Firefighters snap a DN65 hose onto this piece with gloves on. It is the male half of the coupling, at the end of a robot's inlet; 400 a year.

The hose half seals on a nose 75 mm in diameter and 26 mm long, and its claws drop behind it onto a 70 mm neck. A release ring, 70.3 mm bore and 27 mm long, slides 10 mm on that neck to lift the claws. It must not come off in use.

On the robot's side, count from the shoulder inside the tail piece. An M70 × 2 thread runs from 4 to 20 mm, then a plain 71 mm mouth for an O-ring ends at 26. The shoulder's bore is 62 mm.

Water at 10 bar and the dragged hose pull with 5.4 kN together. Keep the flow as free as you can. It gets dropped on, dragged and left wet.

The release ring decides the order of diameters. The thread and the neck are both 70 mm, so the ring slides on from the threaded end, and the 75 mm nose then keeps it on. The free neck is 37 mm long, the ring's 27 plus its 10 mm stroke. With the nose, the spigot is 89 mm long.

A 60 mm bore keeps the flow open and still leaves 3.5 mm of wall at the 67 mm O-ring relief, the thinnest place. There 5.4 kN make 8 MPa.

It is turned from hollow 6061-T6 bar and anodised against wear and standing water. The end face screws home on the tail's shoulder, so the thread is tight without squeezing the O-ring endways. The nose has a 2.5 mm chamfer outside, to lead the hose's seal on.

The part in CadQuery (millimetres):

```python
"""Inlet spigot. The male half of a DN65 snap coupling: the hose's claws drop behind its nose. It screws home on its end face, which meets the tail's shoulder at z = 52; Z points to the hose."""

import cadquery as cq

KNUCKLE_FACE = 27
TAIL_END = 168
SPIGOT_NECK = 70
SPIGOT_NOSE = 75
SPIGOT_BORE = 60
SPIGOT_SEAT = 52
TAIL_MOUTH = 78
NOSE_LENGTH = 26
SEAL_MOUTH = 4  # length of the O-ring's relief, between thread and neck

SPIGOT_END = TAIL_END - KNUCKLE_FACE
SPIGOT_THREAD = (SPIGOT_SEAT + 6, TAIL_MOUTH - 2 - SEAL_MOUTH)  # M70 x 2, from and to

d, (start, end), nose = SPIGOT_NECK, SPIGOT_THREAD, SPIGOT_END - NOSE_LENGTH

# Half section, from (radius, z)
section = [
    (SPIGOT_BORE / 2, SPIGOT_SEAT),
    ((d - 3) / 2 - 0.5, SPIGOT_SEAT),
    ((d - 3) / 2, SPIGOT_SEAT + 0.5),
    ((d - 3) / 2, start - 1.5),
    (d / 2, start),
    (d / 2, end),
    ((d - 3) / 2, end),
    ((d - 3) / 2, end + SEAL_MOUTH),
    (d / 2, end + SEAL_MOUTH),
    (d / 2, nose),
    (SPIGOT_NOSE / 2, nose),
    (SPIGOT_NOSE / 2, SPIGOT_END - 2.5),
    (SPIGOT_NOSE / 2 - 2.5, SPIGOT_END),
    (SPIGOT_BORE / 2 + 2, SPIGOT_END),
    (SPIGOT_BORE / 2, SPIGOT_END - 2),
]

result = cq.Workplane("XZ").polyline(section).close().revolve(360, (0, 0, 0), (0, 1, 0))
```
